A motor's rotor core is two stacks of thin sheets, delivered by the press as finished stacks. This sheet closes each stack; two of them meet face to face at the rotor's middle.

- The sheet next to it has four pegs, 1.41 mm across and 0.25 mm high, 13 mm from the axis on the diagonals. This one must hold on them, and must not catch the next stack in the die.
- Shaft: 22.02 mm, pressed in, with a keyway 3.2 mm wide whose floor is 9.6 mm from the axis. The keyway stands 3.75° off a magnet's centreline.
- Eight magnets, bonded with a 0.05 mm line, have an inner radius of 15 mm, and their edges leave gaps of about 1.16 mm.
- It carries flux like its neighbours, and its share of 7.1 N m over 108 sheets: 0.066 N m.
- 40,000 a year.

This sheet has to work as iron and also end the stack. I stamp it from the same 0.5 mm electrical steel as a core needs, with four holes of 1.4 mm where pegs would otherwise be. The neighbour's pegs press into them with 0.01 mm of fit. At 0.25 mm high they stay inside the sheet, so its free face is flat and nothing grips the next stack.

The outline is a 29.9 mm circle, which leaves the bond line under the magnets. Eight ribs, 1 mm wide and 0.7 mm high, stand in the gaps and place the magnets while the adhesive cures.

The bore is 22 mm, for a press on the shaft. A key 3.1 mm wide is part of the sheet and stops 0.2 mm above the keyway's floor, so the bore does the centring. Its load is 0.066 N m at about 10 mm, or some 7 N. Being 3.75° off the magnet, the same sheet turned over gives a second row shifted by 7.5°.

The part in CadQuery (millimetres):

```python
"""Rotor end lamination."""

import cadquery as cq

SHEET = 0.5
STATOR_BORE = 38
LOCK_D = 1.4
POLES, SKEW, AIR_GAP = 8, 7.5, 0.5
MAGNET_T = 3.5
BOND_LINE = 0.05
ROTOR_D = STATOR_BORE - 2 * AIR_GAP
CORE_D = ROTOR_D - 2 * (MAGNET_T + BOND_LINE)
CORE_BORE = 22
KEY_W, KEY_DEPTH, KEY_PLAY = 3.2, 1.4, 0.1
CORE_RIB_W = 1
CORE_RIB_H = 0.7
CORE_LOCK_AT = 13

KEYWAY_FLOOR = CORE_BORE / 2 - KEY_DEPTH


def rotor_outline():
    ribs = (
        cq.Workplane("XY")
        .polarArray(CORE_D / 2, 180 / POLES, 360, POLES)
        .rect(2 * CORE_RIB_H, CORE_RIB_W)
        .extrude(SHEET)
        .edges("|Z")
        .fillet(0.25)
    )
    return cq.Workplane("XY").circle(CORE_D / 2).extrude(SHEET).union(ribs)


def rotor_bore():
    """Its key stands half the skew off a pole, so that the second row is the same sheet turned over."""
    x0 = KEYWAY_FLOOR + 2 * KEY_PLAY
    key = (
        cq.Workplane("XY")
        .box(CORE_BORE - x0, KEY_W - KEY_PLAY, SHEET, centered=(False, True, False))
        .edges("|Z")
        .fillet(0.3)
        .translate((x0, 0, 0))
        .rotate((0, 0, 0), (0, 0, 1), SKEW / 2)
    )
    return cq.Workplane("XY").circle(CORE_BORE / 2).extrude(SHEET).cut(key)


locks = (
    cq.Workplane("XY")
    .polarArray(CORE_LOCK_AT, 45, 360, 4)
    .circle(LOCK_D / 2)
    .extrude(SHEET)
)

result = rotor_outline().cut(locks).cut(rotor_bore())
```
